A joystick comes up through the top of its housing. This piece closes the hole round it, keeps the stick's gimbal down in its bearings, and catches the stick when a child pushes too hard.

Heights are from the stick's pivot. The gimbal's two trunnions, 4 mm in diameter, lie on the fore-and-aft axis, 7 to 11.3 mm from the centre, in saddles open at the top. The housing's top is at 11.5 mm, with a round recess of 12.6 mm radius down to 8.6 mm. Two spring hooks, 5 mm wide, stand at left and right; their noses reach in to 12.0 mm radius and catch at 9.8 mm. The stick is 8 mm thick here. It works to 14° sideways and 8° fore and aft, needs some over-travel, and must be caught by 21° and 12°. Leaning 20°, its grip comes down to 13.4 mm. Yearly need: 100,000.

Three jobs meet in one ABS moulding. The top plate ends at 13.1 mm, below the leaning grip, and its opening is the stick's gate. At that height an 8 mm stick touches a half width of 9 mm at about 20°, and 6.75 mm at just under 12°. So the opening is 18 by 13.5 mm. It leaves the working travel free and takes the hand's force beyond it.

Under the plate a ring of 12.55 mm radius centres the bezel in the recess. Side cores cut a groove into it at left and right. The lip left below each groove snaps under a hook with about 0.5 mm of overlap, so no screws show.

Two ribs reach down from the plate to 2.25 mm above the pivot. They stand 0.25 mm above the trunnions, so the gimbal turns freely but cannot lift out.

The model, in CadQuery:

```python
"""Pod bezel. The stick's pivot is at z = STICK_Z, not at zero; X runs sideways, Y fore and aft."""

import math
import cadquery as cq

WALL = 1.6
DRAFT = 0.6  # degrees
TAPER = math.tan(math.radians(DRAFT))
GAP = 0.2  # between faces that run on each other
POD_TOP = 41
STICK_Z = 29.5
TRUNNION = 4
STEM_D = 8
GATE = (9, 6.75)  # half widths of the bezel's opening, which takes the hand's force at the end of a stick's travel
HOOK_Z, HOOK_R = 39.3, 12.7  # where the pod's two hooks catch the bezel


def ribs(width, depth, spots, z0, z1):
    """Ribs that have the given size at their free edge z1."""
    grow = abs(z1 - z0) * TAPER
    return (
        cq.Workplane("XY", origin=(0, 0, z0))
        .pushPoints(spots)
        .rect(width + 2 * grow, depth + 2 * grow)
        .extrude(z1 - z0, taper=DRAFT)
    )


def bezel_pin():
    """Side core for the groove in which a hook catches."""
    x0, z0 = HOOK_R - 0.8, HOOK_Z - 0.05
    return cq.Workplane("XY", origin=(x0, 0, z0)).box(50 - x0, 5.6, POD_TOP - z0, centered=(False, True, False))


bezel = (
    cq.Workplane("XZ")
    .polyline([
        (0, POD_TOP), (10.6, POD_TOP), (10.6, POD_TOP - 2.8), (12.2, POD_TOP - 2.8), (12.55, POD_TOP - 2.3), (12.55, POD_TOP),
        (15.5, POD_TOP), (15.5, POD_TOP + 0.8), (14.5, POD_TOP + WALL), (0, POD_TOP + WALL),
    ])
    .close()
    .revolve(360, (0, 0, 0), (0, 1, 0))
)

opening = (
    cq.Workplane("XY", origin=(0, 0, POD_TOP))
    .rect(2 * GATE[0], 2 * GATE[1])
    .extrude(WALL)
    .edges("|Z")
    .fillet(STEM_D / 2)
)
bezel = bezel.cut(opening)
bezel = bezel.cut(bezel_pin()).cut(bezel_pin().mirror("YZ"))
bezel = bezel.union(ribs(5.2, 2, [(0, 10.4), (0, -10.4)], POD_TOP, STICK_Z + TRUNNION / 2 + GAP + 0.05))  # caps of the yoke's saddles

notches = (
    cq.Workplane("XY", origin=(0, 0, POD_TOP + 1.1))
    .polarArray(13.3, 30, 360, 6)
    .rect(5.4, 1)
    .extrude(WALL - 1.1)
)
result = bezel.cut(notches)
```
